- Job: hold two parallel decks apart in a small robot. Four of the five per robot also guide air into ducts at the front rim.
- Decks: 19.5 mm between faces, each 2.5 mm thick. Each has a slot 8.3 × 2.8 mm, one straight above the other; the slot centre is the datum.
- Along the slot's line, the tightest place has a duct wall starting 11.2 mm inward and the deck's rim 12.9 mm outward. The joint with the duct wall should leak little.
- Load: the robot may be picked up by the upper deck, 4.9 N, in the worst case all on one web.
- Dry indoor air with traces of ethanol. Users want to see between the decks.
- 25 a year.

A flat plate does both jobs, as spacer and as air guide. It is laser-cut from 2.5 mm clear acrylic, which fits the 2.8 mm slots with 0.3 mm of play.

The body is 19.5 mm high, so its shoulders set the gap between the decks. A tab 8 mm wide and 2.5 mm long at each end fills the deck's thickness and ends flush. The web is 22 mm long, 11 mm each side of the tab's middle. That brings its inner end to within about 0.2 mm of the duct wall and keeps the outer end inside the rim.

Cement on the shoulders holds it. They give 14 × 2.5 = 35 mm² at each end, so 4.9 N on one web is 0.14 MPa. Laser-cut edges hold stress, and cement or ethanol can craze them, so the cut plates must be annealed at 80 °C for two hours and cooled slowly before they are cemented. The plate is the same both ways up and on both faces, so it can't be fitted wrongly.

The model, in CadQuery:

```python
"""Web, lying flat: y is its height, with y = 0 on the lower deck's top face. The slot's centre is at x = 0, z = SHEET / 2."""

import cadquery as cq

SHEET = 2.5
DECK_GAP = 19.5
TAB = 8
WEB_L = 22
width = WEB_L
height = DECK_GAP
thickness = SHEET

result = (
    cq.Workplane("XY")
    .box(width, height, thickness, centered=(True, False, False))
    .union(
        cq.Workplane("XY", origin=(0, -SHEET, 0))
        .box(TAB, height + SHEET * 2, thickness, centered=(True, False, False))
    )
)
```
